At nose and tail, the frame of a flight simulator's platform is closed by a cross beam, two to a machine and 24 a year. It joins two side sills of 200 × 200 × 8 mm steel box section, whose centrelines are 3,520 mm apart and level with its own. Measured from its middle, 100 mm square posts stand on it at ±590 mm, each bringing down up to 10 kN from the deck. At the tail a 200 mm box tie also meets the middle of its inner face. Thin skirt panels are held to its outer face by M6 screws, 24 mm above its underside and 45 mm to each side of the panel seams, which lie at ±590 and ±1,770 mm. The panels come off for service from outside only.

The beam has to meet the sills all round, so I use their section, 200 × 200 × 8 box in S355, sawn to length. Both ends are mitred at 45 degrees. The corner then closes without an end cap, and wall meets wall along the whole weld. On the centreline it measures 3,520 mm, on the outer face 3,720.

Strength does not decide the section. With 10 kN on each post, the bending moment is 10 × 1.17 = 11.7 kN m, about 32 MPa in this box.

The inside cannot be reached once the frame is welded, so the skirt screws need threads in the wall. Eight M6 holes are tapped through the 8 mm outer wall, a pair at each seam. They are tapped after welding, so that heat doesn't shift them.

The part in FreeCAD (millimetres):

```python
"""End beam. It runs along x from the middle of one mitre, so its own middle lies at x = 1760. The outer face looks to -y; z is up, with the underside at z = -100."""

import math
import FreeCAD as App
import Part
from FreeCAD import Vector


def tan(degrees):
    return math.tan(math.radians(degrees))


def box_section(w, h, wall):
    return {"w": w, "h": h, "wall": wall, "r": 2 * wall}


FRAME_Z = 2200
BAY = 1180
END_STATIONS = [(k - 1.5) * BAY for k in range(4)]
FRAME_OVER = 90  # beyond the last station
FRAME_HALF_W = END_STATIONS[-1] + FRAME_OVER
BEAM = box_section(200, 200, 8)
BEAM_Z = FRAME_Z + BEAM["h"] / 2
SILL_Y = FRAME_HALF_W - BEAM["w"] / 2
SKIRT_SCREW_IN = 45
SKIRT_FOOT_SCREW_Z = FRAME_Z + 24
X = Vector(1, 0, 0)
Y = Vector(0, 1, 0)
SIDES = (-1, 1)  # toward each end of the beam


def tapped(at, along, size, deep):
    """A thread at its major diameter."""
    return Part.makeCylinder(size / 2, deep, at, along)


def rounded_bar(w, h, r, start, length):
    """A solid bar along x, with its long edges rounded."""
    box = Part.makeBox(length, w, h, Vector(start, -w / 2, -h / 2))
    long_edges = [e for e in box.Edges if abs(e.tangentAt(e.FirstParameter).dot(X)) > 0.99]
    return box.makeFillet(r, long_edges)


def skirt_screws(half):
    """Places of the skirt screws along a side, from its middle: at the panels' lower edge on the frame."""
    seams = [k * BAY - half for k in range(round(2 * half / BAY) + 1)]
    return [seam + s * SKIRT_SCREW_IN for seam in seams for s in SIDES]


END_FEET = skirt_screws(END_STATIONS[-1])
END_BEAM_L = 2 * SILL_Y


def beam_holes(places):
    return [
        tapped(Vector(x, -BEAM["w"] / 2, SKIRT_FOOT_SCREW_Z - BEAM_Z), Y, 6, BEAM["wall"] + 2)
        for x in places
    ]


END_BEAM_HOLES = beam_holes(END_BEAM_L / 2 + x for x in END_FEET)
length = END_BEAM_L
start = 45
end = -45

spare = 500
w, h, wall, r = BEAM["w"], BEAM["h"], BEAM["wall"], BEAM["r"]
outer = rounded_bar(w, h, r, -spare, length + 2 * spare)
inner = rounded_bar(w - 2 * wall, h - 2 * wall, r - wall, -spare, length + 2 * spare)
bar = outer.cut(inner)

# The room between the two mitres
outline = Part.makePolygon([
    Vector(-w * tan(start), -w, -h),
    Vector(length - w * tan(end), -w, -h),
    Vector(length + w * tan(end), w, -h),
    Vector(w * tan(start), w, -h),
    Vector(-w * tan(start), -w, -h),
])
bar = bar.common(Part.Face(outline).extrude(Vector(0, 0, 2 * h)))

result = bar.cut(END_BEAM_HOLES).removeSplitter()
Part.show(result)
```
